A 20 kN clamp force has to get from a thin cover into the inner ring of a 6202 bearing, and this part bridges the two. With the bearing's front face as datum, the cover's back lies 3 mm ahead. It is pressed by a washer that bears only between 10.5 and 17.4 mm diameter, while the ring gives support only from 16.2 mm outward. The ring is 15 mm in bore, 21.4 mm outside and 11 mm wide, with 0.6 mm corners; a spigot from behind fills 7 mm of the bore and must not be met. A 10 mm axle passes through, and a mechanic fits everything by hand. The bearing's seal and outer ring turn and must stay free. It works in salt splash, and 50,000 are made a year.

The force enters about 2.3 mm inside the radius where the ring supports it, so this collar wants to dish. A plain washer 3 mm thick would see 20,000 × 2.3 / (2π) × 6 / (9 × 5.25 × 0.69), about 1,300 MPa, at its bore. A pilot 3 mm long doubles the depth there, and the same sum gives roughly 560 MPa. That still calls for 23MnB4 hardened to 35 HRC.

The blank is cold formed and pierced to 10.5 mm. Pilot and shoulder are ground after hardening, and then it is zinc plated.

The pilot, 14.955 js7 before plating, slides into the ring by hand and leaves 1 mm to the spigot opposite. The flange is 21 mm across, so it bears on the inner ring alone. A 0.5 mm radius at the shoulder clears the ring's corner.

CAD program (CadQuery, mm):

```python
"""Collar. Its shoulder lies on z = 0, the bearing's front face; the pilot points up, into the ring, and the cover's back lies on z = -3."""

import cadquery as cq

BEARING_BORE = 15
BUSH_D, BUSH_EDGE_R = 21, 0.4
BUSH_BORE = 10.5  # ISO 273 fine clearance for M10, in the cover too
JOURNAL_D = BEARING_BORE - 0.045  # with 8 um of zinc, 0.012 to 0.038 of play in the inner ring
COLLAR_L, PILOT_L = 3, 3  # the pilot keeps the collar from dishing under the nut
SHOULDER_R = 0.5  # clears the ring's corner
LEAD_IN = 0.5
length = COLLAR_L
spigot = PILOT_L

bush = (
    cq.Workplane("XY")
    .circle(BUSH_D / 2)
    .extrude(-length)
    .faces(">Z")
    .workplane()
    .circle(JOURNAL_D / 2)
    .extrude(spigot)
)
bush = bush.edges(cq.selectors.RadiusNthSelector(0)).edges("<Z").fillet(SHOULDER_R)
bush = bush.faces(">Z").edges().chamfer(LEAD_IN)
bush = bush.faces("<Z").edges().fillet(BUSH_EDGE_R)
bush = bush.faces(">Z").workplane().hole(BUSH_BORE)

result = bush
```
